One screw clamps a loudspeaker stand's top plate to its column. Measured down from the plate's upper face, it meets:
- a counterbore 24 mm wide and 2.5 mm deep, with a powder-coated seat
- an 11 mm hole, from 2.5 to 10 mm
- a closed M8 × 1.25 nut, threaded from 10 to 23 mm

A cabinet rests 1 mm above the plate, so nothing may stand above its face. The buyer tightens the screw to 12 N m with a 5 mm hexagon key and may undo it again to add sand. At least 7 mm of thread should be engaged. The head is bright and can be seen until the speaker goes on. Dry rooms; 2,000 a year.

The head has only 2.5 mm of height, less than a 5 mm key needs. So the head is 23 mm wide and 2.5 mm thick, and the 4 mm deep socket runs on 1.5 mm below it. In an M8 thread that would leave about 0.3 mm at the hexagon's corners. A 10 mm neck, 4 mm long, leaves 2.1 mm there and still passes the 11 mm hole. A 0.4 mm fillet joins neck and head.

At 12 N m the screw pulls up to about 7.5 kN. The seat, 23 mm outside and 11 inside, has 320 mm², so the coat carries up to 23 MPa.

The shank ends 16 mm below the head, which puts 8.5 mm of it in the nut, 7.7 mm of that with full thread, and stays 4.5 mm off the closed end.

It is turned from free-cutting steel 11SMnPb30. A 5.2 mm pilot, 5 mm deep, gives the broach's chips room. Nickel plating keeps it bright.

The part in FreeCAD (millimetres):

```python
"""Upper screw. The neck keeps a full section round the socket, which is deeper than the head.

Z points up from the head's underside, which lies 2.5 mm below the plate's upper face.
"""

import math

import FreeCAD as App
import Part
from FreeCAD import Vector

THREAD = 8
EDGE_BREAK = 0.5  # round the head's upper edge
SOCKET_PLAY = 0.05  # across the flats of a socket, over its ISO 2936 hexagon key
HEAD_D = 23
HEAD_T, NECK_D, NECK_L, NECK_R, UPPER_L, TIP_CHAMFER = 2.5, 10, 4, 0.4, 16, 0.8
SCREW_KEY = 5
SCREW_PILOT_D = 5.2
SOCKET_DEPTH = 4
PILOT_DEPTH = 5

# head
head = Part.makeCylinder(HEAD_D / 2, HEAD_T)
upper_edge = [e for e in head.Edges if e.CenterOfMass.z > HEAD_T - 0.01]
head = head.makeChamfer(EDGE_BREAK, upper_edge)

# neck, with a fillet under the head
neck = Part.makeCylinder(NECK_D / 2, NECK_L, Vector(0, 0, -NECK_L))
screw = head.fuse(neck)
neck_edge = [
    e for e in screw.Edges if abs(e.CenterOfMass.z) < 0.01 and e.BoundBox.XMax < NECK_D
]
screw = screw.makeFillet(NECK_R, neck_edge)

# thread
thread = Part.makeCylinder(THREAD / 2, UPPER_L - NECK_L, Vector(0, 0, -UPPER_L))
tip_edge = [e for e in thread.Edges if e.CenterOfMass.z < -UPPER_L + 0.01]
thread = thread.makeChamfer(TIP_CHAMFER, tip_edge)
screw = screw.fuse(thread)

# socket, with two corners on the X axis
corner_r = (SCREW_KEY + SOCKET_PLAY) / 2 / math.cos(math.radians(30))
corners = [
    Vector(corner_r * math.cos(math.radians(a)), corner_r * math.sin(math.radians(a)), HEAD_T)
    for a in range(0, 360, 60)
]
pilot = Part.makeCylinder(
    SCREW_PILOT_D / 2, PILOT_DEPTH, Vector(0, 0, HEAD_T - PILOT_DEPTH)
)  # ends in the drill's point, drawn flat
hexagon = Part.Face(Part.makePolygon(corners + [corners[0]]))
socket = hexagon.extrude(Vector(0, 0, -SOCKET_DEPTH))

result = screw.cut(pilot).cut(socket)
Part.show(result)
```
